- Last housing of a robot's wrist: it holds the drive that turns the tool and hangs on the roll axis.
- Datum: the drive's seat on the tool axis, z up.
- Tool drive: enters from below; 81 mm pilot, 96 mm bearing under the seat, eight M3 and two 3 mm dowels on an 89 mm circle. A tool flange turns at z = -22 and needs a 3 mm gap.
- Above the drive, at z = 102, sits a 108 mm cap on a 102 mm spigot with three M3.
- Roll axis: horizontal, at z = 60. Its flange, 64 mm across and 15 mm long, reaches from 70 to 55 mm off the tool axis and has eight radial M4. A 104 mm lip seal runs round it, and the tool drive's cables come in through its middle.
- An upright M16x1.5 hose fitting, 22 mm across flats, stands beside the cap.
- 20 kg on the tool, 107 N m peak on either axis; IP54.
- 200 a year.

Two drives meet here at right angles, with an air fitting beside them. I cast the housing in A356 in sand and mill its mouth, top and collar.

The body is an oval drum, 170 x 111 mm. The long way makes room for the fitting, 67 mm off the axis, where its hexagon just clears the 108 mm cap. The short way lies along the roll axis and keeps the wrist short.

Below, the drive's seat lies 19 mm inside a round mouth, which leaves the 3 mm gap above the tool flange. The top ends in the cap's spigot.

On the side a collar with a 64 mm bore, 15 mm deep, slips over the roll flange. Eight countersunk M4 go in radially from outside, since the drive blocks any way from within. At 107 N m each takes 107 / 0.032 / 8 = 420 N. A rim of 106 mm round the collar gives the lip seal its running face. The drum's side wall is 4.5 mm thick, its roof and the collar 6 mm.

The part in build123d (millimetres):

```python
"""Tool housing. The drum that holds the tool's drive, J6; its collar fits over the output flange of the roll axis, J5."""

from collections import namedtuple
from dataclasses import dataclass
from functools import cache
from math import cos, hypot, radians, sin, tan
from build123d import *

MOUNT_Z = 812  # mounting face above the floor
SHOULDER_RISE = 132  # mounting face to J2
UPPER_ARM, FOREARM = 760, 680  # J2 to J3, J3 to J4
UPPER_LEAN, FORE_LEAN = 21.5, 34
SHOULDER_X = -18  # face of the J2 and J3 housings, from the J1 axis
FORE_OFFSET = -48
NECK_OFFSET = 45
WRIST_ACROSS, WRIST_DROP = 56, 86  # face of J4 to the J5 axis
J5_FACE, TOOL_REACH, J6_FACE = 20, 112, 60  # J4 axis to the face of J5 and to J6; J5 axis down to the face of J6
LEAD_IN, EDGE_BREAK = 0.5, 0.3  # the second: of the cut edges that a hand meets
PITCH = {2.5: 0.45, 3: 0.5, 4: 0.7, 5: 0.8, 6: 1, 8: 1.25, 10: 1.5, 12: 1.75, 16: 2}
CLEARANCE = {2.5: 2.9, 3: 3.4, 4: 4.5, 5: 5.5, 6: 6.6, 8: 9, 10: 11, 12: 13.5}
BOARD_T = 1.6


@dataclass(frozen=True)
class Deck:
    """The outline of a drive board, and the cable plate above it."""

    name: str
    board: float
    hole: float
    posts: float  # circle of the three standoffs
    rise: float  # board to cable plate
    reader: float  # absolute encoder, and the circle of its screws
    reader_pcd: float
    bus: tuple  # angles of the CAN plugs, in and out
    lead: float  # angle at which the motor's leads come up, and their diameter
    core: float
    notch: float  # lets them past the board, where their plug is on top
    plug: float  # that plug lies on +y: its distance and pitch
    pitch: float
    power: float  # the 48 V plugs lie on +x, in and out side by side: distance from the x axis, pitch of their pins
    power_pitch: float

    grip = property(lambda s: s.hole - 3)  # the hole in the cable plate


@dataclass(frozen=True)
class Drive:
    """A drive cartridge along z. Its flange lies on the housing's face at z = 0; the output looks toward -z."""

    name: str
    size: int  # strain wave gear
    ratio: int
    ring: float  # crossed-roller bearing: outside, width, circle and size of its eight screws
    ring_w: float
    ring_pcd: float
    ring_m: float
    ring_dowel_l: float  # two diamond dowels of the screws' size clock it in the housing
    hub: float  # its inner ring: outside, floor, pilot, circle and size of the eight output screws and two dowels, length of these dowels
    hub_floor: float
    hub_pilot: float
    hub_pcd: float
    hub_m: float
    dowel_l: float
    cup: float  # flexspline
    spline: float  # circular spline: outside, face width
    spline_w: float
    case: float  # drive case: pilot, flange, where its web begins, web
    flange: float
    web_z: float
    web: float
    stator: float  # frameless motor: outside, bore, length
    stator_bore: float
    stator_l: float
    stator_gap: float  # between the web and the front winding head
    nest: float  # depth of the recess in the shield's spigot that takes the rear winding head
    bearing: tuple  # name, bore, outside, width
    nose: float  # seats of the wave generator, brake hub and encoder ring
    shaft_bore: float
    tube: float  # cable tube, as drawn; the bearing that carries its rear end in the rotor shaft; outside and width of the shaft seal at its front end
    tube_bearing: tuple
    tube_seal: tuple
    bundle: float  # of the lines that pass through it
    shield: float
    shield_m: float
    brake: float
    brake_l: float
    post_l: float
    deck: Deck
    watts: int
    torque: tuple  # N m: motor, brake, joint rated (motor x ratio x 0.75, or the gear's mean limit if that is less), joint peak (the gear's)
    amps: int  # in a phase, at peak torque
    speed: int
    grams: tuple  # outer ring, inner ring, circular spline, flexspline, wave generator, stator, rotor, brake

    out_z = property(lambda s: -(s.flange + s.ring_w + 1))
    stator_z = property(lambda s: s.web_z + s.web + s.stator_gap)
    case_end = property(lambda s: s.stator_z + s.stator_l + 4 - s.nest)
    brake_z = property(lambda s: s.case_end + s.shield)
    board_z = property(lambda s: s.brake_z + s.post_l)
    plate_z = property(lambda s: s.board_z + BOARD_T + s.deck.rise)
    ring_grip = property(lambda s: 2 * s.ring_m)  # how deep the dowels are pressed into the outer ring, and into the inner one
    hub_grip = property(lambda s: s.hub_floor - 1)
    mouth = property(lambda s: 2 * s.ring_m + 3)  # the housing's flange that the eight screws go into
    front_z = property(lambda s: s.web_z + 2)  # the rotor's two bearings
    rear_z = property(lambda s: s.stop_z - SHIM_T - s.bearing[3])
    stop_z = property(lambda s: s.brake_z - (1.5 if s.nest else 2))  # the shield's shoulder behind the rear one
    journal = property(lambda s: s.bearing[1])
    flat = property(lambda s: s.nose / 2 - FLAT_DEPTH)  # drives the wave generator, the brake hub and the encoder ring
    collar = property(lambda s: s.journal + 3.5)  # seat of the magnet ring
    shield_pcd = property(lambda s: (s.stator + s.case - 1) / 2)
    brake_pcd = property(lambda s: s.brake - 8)
    nest_r = property(lambda s: s.stator / 2 - NEST_RIM)
    winding_r = property(lambda s: s.nest_r - NEST_PLAY if s.nest else s.stator / 2 - 1.5)  # of the rear winding head
    brake_pilot = property(lambda s: s.bearing[2] + 3)  # the shield's spigot in the brake
    head_pilot = property(lambda s: s.nose + 2 * ENCODER_WALL + 3)  # the read head's spigot in the brake
    gear_z = property(lambda s: s.web_z - 1 - s.spline_w)
    encoder_z = property(lambda s: s.brake_z + s.brake_l)
    shaft_end = property(lambda s: s.encoder_z + ENCODER_T)
    tube_seat = property(lambda s: s.tube_bearing[1])  # both ends of the tube are turned to it
    tube_flat = property(lambda s: s.tube_seat / 2 - TUBE_FLAT_DEPTH)  # clocks the absolute encoder's ring
    tube_bore = property(lambda s: s.tube - 2 * TUBE_WALL)
    tube_end = property(lambda s: s.plate_z - READER_T - 1)
    lead_r = property(lambda s: (s.brake + s.stator) / 4)  # where the motor's leads pass the shield
    lead_hole = property(lambda s: 8 if s.deck.notch else 6)


SMALL_DECK = Deck("Small", board=80, hole=21, posts=67, rise=15, reader=36, reader_pcd=29, bus=(-62, -40), lead=90, core=1.6, notch=0, plug=33.5, pitch=3.96, power=6, power_pitch=5)
SMALL = Drive("Small", 20, 100, 96, 17, 89, 3, 16, 64, 8, 28, 46, 4, 12, 51, 70, 8, 81, 4, 20, 9, 70, 45, 25, 1, 3, ("6805", 25, 37, 7), 24, 18.5, 15.875, ("6702", 15, 21, 4), (21, 3), 6.4,
              9, 2.5, 54, 13, 22, SMALL_DECK, 400, (1.27, 1.3, 64, 107), 8, 178, (370, 240, 140, 45, 70, 325, 125, 150))
TUBE_WALL = 1.65
ENCODER_T = 6
READER_T = 5
FLAT_DEPTH = 0.7
TUBE_FLAT_DEPTH = 0.3
SHIM_T = 0.5
ENCODER_WALL = 6
NEST_RIM, NEST_PLAY = 3, 0.5  # what the shield's recess leaves of its spigot, and the room round the winding head in it
BOLT_ANGLE = 22.5
DOWEL_ANGLE = 90
Cap = namedtuple("Cap", "r height skirt face ledge")  # radius at the rim, height, height of the skirt, radius of the flat face, width of the ledge round it
SMALL_CAP = Cap(54, 22, 15, 46, 0)
CAP_WALL, CAP_SPIGOT, CAP_SCREW_Z, CAP_SCREW_ANGLE, SPIGOT_WALL = 3, 10, 6.5, 60, 6  # a cap's wall, its spigot's length, its three screws
J6_RIM = 102
SINK = 19
DRUM_X, DRUM_Y, DRUM_Z = 85, 55.5, 12  # the oval wrist drum: half axes, underside above the face of J6
COLLAR_D, COLLAR_SEAT, COLLAR_L, COLLAR_SCREWS = 76, 64, 15, 9.5  # the J5 output
HOSE_PORT_R = 67
J2_Z = MOUNT_Z + SHOULDER_RISE
ELBOW_Y, ELBOW_Z = -UPPER_ARM * sin(radians(UPPER_LEAN)), J2_Z + UPPER_ARM * cos(radians(UPPER_LEAN))
WRIST_X = SHOULDER_X + FORE_OFFSET - NECK_OFFSET
WRIST_Y, WRIST_Z = ELBOW_Y - FOREARM * sin(radians(FORE_LEAN)), ELBOW_Z - FOREARM * cos(radians(FORE_LEAN))
TOOL_X, TOOL_Y, J5_Z = WRIST_X - WRIST_ACROSS, WRIST_Y - TOOL_REACH, WRIST_Z - WRIST_DROP
Y = Vector(0, 1, 0)
Z = Vector(0, 0, 1)
J5 = Plane((TOOL_X, WRIST_Y - J5_FACE, J5_Z), x_dir=Z, z_dir=Y)
J6 = Plane((TOOL_X, TOOL_Y, J5_Z - J6_FACE), x_dir=Y, z_dir=Z)
J5_IN_DRUM = J6.location.inverse() * J5.location


def eased(points):
    """An outline with its chamfers drawn out: a third number at a corner is the chamfer there."""
    out = []
    for k, p in enumerate(points):
        if len(p) == 2:
            out.append(p)
            continue
        for q in (points[k - 1], points[(k + 1) % len(points)]):
            f = p[2] / hypot(q[0] - p[0], q[1] - p[1])
            out.append((p[0] + (q[0] - p[0]) * f, p[1] + (q[1] - p[1]) * f))
    return out


def half_section(points):
    """A closed (radius, z) outline, to revolve about z."""
    with BuildSketch(Plane.XZ) as s:
        with BuildLine():
            Polyline(*eased(points), close=True)
        make_face()
    return s.sketch


def sleeve(bore, d, z0, z1):
    return [(bore / 2, z0), (d / 2, z0), (d / 2, z1), (bore / 2, z1)]


def oval(plane, a, b):
    with BuildSketch(plane) as s:
        Ellipse(a, b)
    return s.sketch


def polar(r, angle, z=0.0):
    return Vector(r * cos(radians(angle)), r * sin(radians(angle)), z)


def angles(count, start=0.0):
    return [start + k * 360 / count for k in range(count)]


def circle(pcd, count, z=0.0, start=0.0):
    return [polar(pcd / 2, a, z) for a in angles(count, start)]


Drilling = namedtuple("Drilling", "at along d depth tap pitch thread sink cbore ream nut", defaults=(0, 0, 0, 0, None, False, 0))
TAP_DRILL = {2.5: 2.05, 3: 2.5, 4: 3.3, 5: 4.2, 6: 5, 8: 6.8, 10: 8.5, 12: 10.2, 16: 14}


def tapped(places, along, m, thread, through=False, pitch=None):
    d, pitch = (m - pitch, pitch) if pitch else (TAP_DRILL[m], PITCH[m])
    thread += 2 * pitch * through
    return [Drilling(Vector(at), along, d, thread + (2 if through else 3) * pitch, m, pitch, thread) for at in places]


def plain(places, along, d, depth, **more):
    return [Drilling(Vector(at), along, d, depth, **more) for at in places]


def radial(r, z, count, start, kind, *sizes, **more):
    return [h for a in angles(count, start) for h in kind([polar(r, a, z)], polar(-1, a), *sizes, **more)]


def flush(places, along, m, wall):
    return plain(places, along, CLEARANCE[m], wall + 1, sink=2.24 * m)


def moved(holes, place):
    return [h._replace(at=(place * Pos(h.at)).position, along=(place * Pos(h.along)).position - place.position) for h in holes]


def turned(points):
    with BuildPart() as p:
        revolve(half_section(points), Axis.Z)
    return p.part


@cache
def cutter(d, depth, tap, thread, sink, cbore):
    r = d / 2
    mouth = [(tap / 2, -0.5), (tap / 2, thread), (r, thread)] if tap else [(r, -0.5)]
    if sink:
        mouth = [(sink / 2 + 0.5, -0.5), (r, sink / 2 - r)]
    if cbore:
        mouth = [(cbore[0] / 2, -0.5), (cbore[0] / 2, cbore[1]), (r, cbore[1])]
    return turned([(0, -0.5), *mouth, (r, depth), (0, depth + r / tan(radians(59)))])


def cutters(holes):
    return [cutter(h.d, h.depth, h.tap, h.thread, h.sink, h.cbore).moved(Plane(h.at, z_dir=h.along).location * Rot(0, 0, 37)) for h in holes]


def ring_dowels(d, z, way, depth):
    """The pilots centre output bearing, case and housing, and eight screws carry the gear's torque. Two diamond dowels clock them and back the screws up in a hard stop."""
    return plain(circle(d.ring_pcd, 2, z, DOWEL_ANGLE), way, d.ring_m, depth, ream=True)


def cap_spigot(cap):
    return turned([(0, -1), (cap.r - CAP_WALL, -1), (cap.r - CAP_WALL, CAP_SPIGOT, LEAD_IN), (0, CAP_SPIGOT)])


def cap_threads(cap):
    return radial(cap.r - CAP_WALL, CAP_SCREW_Z, 3, CAP_SCREW_ANGLE, tapped, 3, SPIGOT_WALL, through=True)


def mouth_holes(d):
    return tapped(circle(d.ring_pcd, 8, 0, BOLT_ANGLE), Z, d.ring_m, d.mouth, through=True) + ring_dowels(d, 0, Z, d.mouth + 1)


def mouth_outline(d, sink, stock):
    """The side of a housing's room from outside, past the face that the cartridge lies on, to the end of its pilot bore."""
    bore, clear = d.case / 2 - stock, d.ring / 2 + 0.5 - stock
    return [(0, -sink - 5), *([(clear, -sink - 5), (clear, -stock), (bore + LEAD_IN, -stock)] if sink else [(bore + LEAD_IN, -5), (bore + LEAD_IN, 0)]), (bore, LEAD_IN), (bore, d.mouth)]


COLLAR_HOLES = moved(radial(COLLAR_D / 2, SMALL.out_z - COLLAR_SCREWS, 8, BOLT_ANGLE, flush, 4, (COLLAR_D - COLLAR_SEAT) / 2), J5_IN_DRUM)
DRUM_PORT = tapped([(0, HOSE_PORT_R, J6_RIM)], -Z, 16, 6, through=True, pitch=1.5)
DRUM_HOLES = mouth_holes(SMALL) + moved(cap_threads(SMALL_CAP), Pos(0, 0, J6_RIM)) + COLLAR_HOLES + DRUM_PORT


def drum(wall=0.0, top=J6_RIM):
    """The oval drum on its shallow cone."""
    with BuildPart() as p:
        rows = [(DRUM_Z - 8 + 1.5 * wall, SMALL_CAP.r - 3 - wall, SMALL_CAP.r - 2 - wall), (DRUM_Z + 1.2 * wall, DRUM_Y - wall, DRUM_X - wall), (top, DRUM_Y - 1 - wall, DRUM_X - 1 - wall)]
        loft([oval(Plane.XY.offset(z), a, b) for z, a, b in rows], ruled=True)
    return p.part


@cache
def drum_skin():
    z, r = SMALL.out_z, SMALL_CAP.r - 1
    with BuildPart() as p:
        add(drum())
        revolve(half_section(sleeve(0, 2 * SMALL_CAP.r, -SINK, DRUM_Z + 2)), Axis.Z)
        add(turned([(0, z), (r, z), (r, z - 3.5), (COLLAR_D / 2, z - 4.8), (COLLAR_D / 2, z - 40), (0, z - 40)]).moved(J5_IN_DRUM))
    return p.part


def drum_room(stock=0):
    z, seat, throat = SMALL.out_z, COLLAR_SEAT / 2 - stock, SMALL_CAP.r - CAP_WALL - SPIGOT_WALL
    with BuildPart() as p:
        add(drum(4.5, J6_RIM - 6))
        revolve(half_section([*mouth_outline(SMALL, SINK, stock), (throat + 2, SMALL.mouth), (throat + 2, 30), (throat, 35), (throat, J6_RIM + CAP_SPIGOT + 1), (0, J6_RIM + CAP_SPIGOT + 1)]), Axis.Z)
        add(turned([(0, z + 5), (seat + LEAD_IN, z + 5), (seat + LEAD_IN, z), (seat, z - LEAD_IN), (seat, z - COLLAR_L + stock), (COLLAR_SEAT / 2 - 4, z - COLLAR_L + stock),
                    (COLLAR_SEAT / 2 - 4, z - 45), (0, z - 45)]).moved(J5_IN_DRUM))
    return p.part


with BuildPart() as p:
    add(drum_skin())
    chamfer(p.faces().filter_by(Plane.XY).sort_by(Axis.Z)[0].edges(), LEAD_IN)
    chamfer(p.faces().filter_by(Plane.XY).sort_by(Axis.Z)[-1].edges(), EDGE_BREAK)
    add(cap_spigot(SMALL_CAP).moved(Pos(0, 0, J6_RIM)))
    add(drum_room(), mode=Mode.SUBTRACT)
    add(cutters(DRUM_HOLES), mode=Mode.SUBTRACT)

result = p.part
```
